- Oil from a vacuum pump's upper bearings drips down round the shaft, just above the motor. This part must catch it and throw it clear of the motor's air gap.
- Datum: a shoulder on the shaft, z = 0, up positive.
- Shaft, alloy steel: seat Ø32.04 from z = 2 to 8, relieved below that, Ø31 or less above it. The shoulder is Ø35. Speed 18,000 rpm.
- Oil source: a fixed sleeve, Ø36 outside, ending at z = 12. Oil leaves its bore and eight Ø2.5 holes on a Ø39.2 circle round it.
- Winding: a ring with a Ø61.6 eye and Ø96 outside, its top at z = 12.
- Target: the water-cooled wall, bore Ø108, round the winding; it ends at z = 18.5.
- Above: a fixed boss, about Ø58, has its underside at z = 19.
- It works in warm perfluoropolyether oil; we build 500 pumps a year, with one in each.

The oil has to cross over the winding, so it must leave above z = 12 and below the wall's end at 18.5. I put a rim 2 mm thick at z = 14.5 to 16.5, which leaves 2.5 mm to the winding and to the boss.

A cup in the top catches the drips. Its Ø44 mouth is wider than the ring of drain holes, and the fixed sleeve dips 4.5 mm into it. The wall widens from Ø41 at the floor, so spinning drives the oil up and out along the rim. At Ø78 the rim covers the winding's eye and moves at 0.039 × 1,885 = 74 m/s, which carries the oil to the cooled wall.

The Ø32 bore is 0.04 mm tight on the shaft and uses all 6 mm of the ground seat. Even taken as a free ring at rim speed, the steel carries 7,750 × 74² = 42 MPa, which would open the bore by only 0.007 mm.

It is turned from stainless 420, with hub, rim and bore in one chucking for balance. The steel expands a little less than the shaft, so heat doesn't loosen it.

The model, in FreeCAD:

```python
"""Oil flinger. Throws the returning oil over the winding to the cooled wall, and keeps it out of the motor's air gap."""

import math

import FreeCAD as App
import Part
from FreeCAD import Vector

Z_UPPER = 204
FLINGER_D, FLINGER_T, FLINGER_HUB_D, FLINGER_H, FLINGER_CUP, Z_FLINGER = 78, 2, 48, 16.5, (20.5, 22), 180
RETURN_L = 12
RETURN_RUN_OUT = 4
MOTOR_SEAT_D = 32


def outline(points):
    """A closed face on XZ through (x, z) or (x, z, corner radius). The last corner is sharp."""
    corners = [Vector(p[0], 0, p[1]) for p in points]
    edges = []
    at = corners[-1]
    for i, (point, corner) in enumerate(zip(points, corners)):
        if len(point) == 3:
            radius = point[2]
            back = (corners[i - 1] - corner).normalize()
            ahead = (corners[(i + 1) % len(corners)] - corner).normalize()
            half = back.getAngle(ahead) / 2
            setback = radius / math.tan(half)
            first, last = corner + back * setback, corner + ahead * setback
            middle = corner + (back + ahead).normalize() * (radius / math.sin(half) - radius)
            edges.append(Part.LineSegment(at, first).toShape())
            edges.append(Part.Arc(first, middle, last).toShape())
            at = last
        else:
            edges.append(Part.LineSegment(at, corner).toShape())
            at = corner
    return Part.Face(Part.Wire(edges))


r, hub, rim, under = MOTOR_SEAT_D / 2, FLINGER_HUB_D / 2, FLINGER_D / 2, FLINGER_H - FLINGER_T
start, end = Z_FLINGER, Z_UPPER - RETURN_L - RETURN_RUN_OUT
floor, (foot, mouth) = end - start, FLINGER_CUP
profile = outline([(r, 0.5), (r + 0.5, 0), (hub, 0, 0.5), (hub, under, 2), (rim, under), (rim, FLINGER_H), (mouth, FLINGER_H), (foot, floor, 0.5), (r, floor)])
flinger = profile.revolve(Vector(0, 0, 0), Vector(0, 0, 1), 360)

result = flinger
Part.show(result)
```
